We need the male hose coupler for a 700 bar jack, 3,000 a year. Datum is the jack's wall, outward positive.

- Port: G3/8, threaded 12.5 mm deep, then a 15.2 mm bore to a flat seat at −15 mm, with a 12×15×1.5 copper ring on it. Tightening torque is 60 Nm.
- Hose half: 1-18 UNS, sealing on a 15.9 mm nose that stands 14 mm beyond the thread.
- Valve: an 8 mm ball, which must stand 1 to 1.5 mm proud of the nose when shut and move 1.5 mm inward. An M10×1 retainer screws in from the rear, its 11.5 mm head against the rear face. Its 7 mm shank ends 33.5 mm from that face, and its stem 47.3 mm.
- Dust cap: its mouth stops at 18 mm, and its thread is 11 mm deep.
- A strap's eye, 2 mm thick with a 20 mm hole, turns round the neck next to the wall.

The jack's supporting plate lies 15.5 mm below the axis. Expect rain.

I turn the coupler from tempered 42CrMo4 bar in two chuckings, then mill the hexagon. Seat and nose must be concentric, since the hose half seals on one and opens the ball in the other.

The rear tip, 14.8 mm across, ends at −13.5 mm and crushes the copper ring. About 9 mm of pipe thread engages. The thinnest wall is here, round the M10 thread: 188 MPa at 700 bar.

The neck leaves 6 mm beside the wall for the strap's eye. The hexagon is 27 mm across flats with its corners turned to 30 mm, so it clears the plate by 0.5 mm. A collar at 18 mm stops the cap, followed by a thread relief and the 1-18 thread up to 28 mm.

The nose ends at 42 mm. Its 9 mm valve bore narrows through a 60 degree cone to a 7 mm opening, where the ball sits 1.3 mm proud. The gap round the ball is 13 mm², about the area of a 4 mm hole. Zinc plating keeps rust off; the valve bore is plugged meanwhile.

The part in CadQuery (millimetres):

```python
"""Coupler."""

from math import cos, radians, tan
import cadquery as cq

PORT_D = 16.66
PORT_SEAT_H = 15
WASHER_T = 1.5
CHAMFER = 1
ROOT_R = 0.4
HEX_AF = 27
HEX_D = 30
HEX_FROM = 7.5
HEX_TO = 16.5
HEX_CHAMFER = 0.5
COLLAR_D, COLLAR_TO, NECK_D, NECK_FROM = 26.5, 18, 20, 6
TAIL_FROM = WASHER_T - PORT_SEAT_H
TIP_D = 14.8
TIP_H = 3
UNION_D = 25.4
NOSE_D = 15.9
UNION_TO, UNION_RELIEF_D, UNION_RELIEF_W, NOSE_TO, NOSE_R = 28, 23.2, 2.5, 42, 1.5
VALVE_D, SEAT_D, SEAT_LIP, CONE_ANGLE = 9, 7, 0.8, 60
CONE_FROM = NOSE_TO - SEAT_LIP - (VALVE_D - SEAT_D) / 2 / tan(radians(CONE_ANGLE / 2))
RETAINER_D = 10
RETAINER_TAP_H = 15


def section(points):
    """Half section for a turned piece, from (diameter, height) corners."""
    return cq.Workplane("XZ").polyline([(d / 2, z) for d, z in points]).close()


def pipe_end():
    start = TAIL_FROM + TIP_H
    return [(TIP_D, TAIL_FROM), (TIP_D, start), (PORT_D, start + (PORT_D - TIP_D) / 2), (PORT_D, NECK_FROM), (NECK_D, HEX_FROM)]


tail = [(0, TAIL_FROM), *pipe_end()]
hexagon = [(HEX_AF, HEX_FROM), (HEX_D, HEX_FROM + HEX_CHAMFER), (HEX_D, HEX_TO - HEX_CHAMFER)]
union = [(COLLAR_D, HEX_TO), (COLLAR_D, COLLAR_TO), (UNION_RELIEF_D, COLLAR_TO), (UNION_RELIEF_D, COLLAR_TO + UNION_RELIEF_W),
         (UNION_D, COLLAR_TO + UNION_RELIEF_W), (UNION_D, UNION_TO - CHAMFER), (UNION_D - 2 * CHAMFER, UNION_TO)]
nose = [(NOSE_D, UNION_TO), (NOSE_D, NOSE_TO), (0, NOSE_TO)]
valve = [(0, TAIL_FROM), (VALVE_D, TAIL_FROM), (VALVE_D, CONE_FROM), (SEAT_D, NOSE_TO - SEAT_LIP), (SEAT_D, NOSE_TO), (0, NOSE_TO)]

# the root of the nose lies inside this box, the rim of the union outside it
root_reach = NOSE_D / 2 + 1
nose_root = cq.selectors.BoxSelector(
    (-root_reach, -root_reach, UNION_TO - 0.1), (root_reach, root_reach, UNION_TO + 0.1), boundingbox=True
)

hex_bar = (
    cq.Workplane("XY", origin=(0, 0, TAIL_FROM))
    .polygon(6, HEX_AF / cos(radians(30)))
    .extrude(NOSE_TO - TAIL_FROM)
)
retainer = cq.Workplane("XY", origin=(0, 0, TAIL_FROM)).circle(RETAINER_D / 2).extrude(RETAINER_TAP_H)

coupler = (
    section(tail + hexagon + union + nose)
    .revolve(360, (0, 0, 0), (0, 1, 0))
    .edges(">Z").fillet(NOSE_R)
    .edges(nose_root).fillet(ROOT_R)
    .intersect(hex_bar)
    .cut(section(valve).revolve(360, (0, 0, 0), (0, 1, 0)))
    .cut(retainer)
)

result = coupler
```
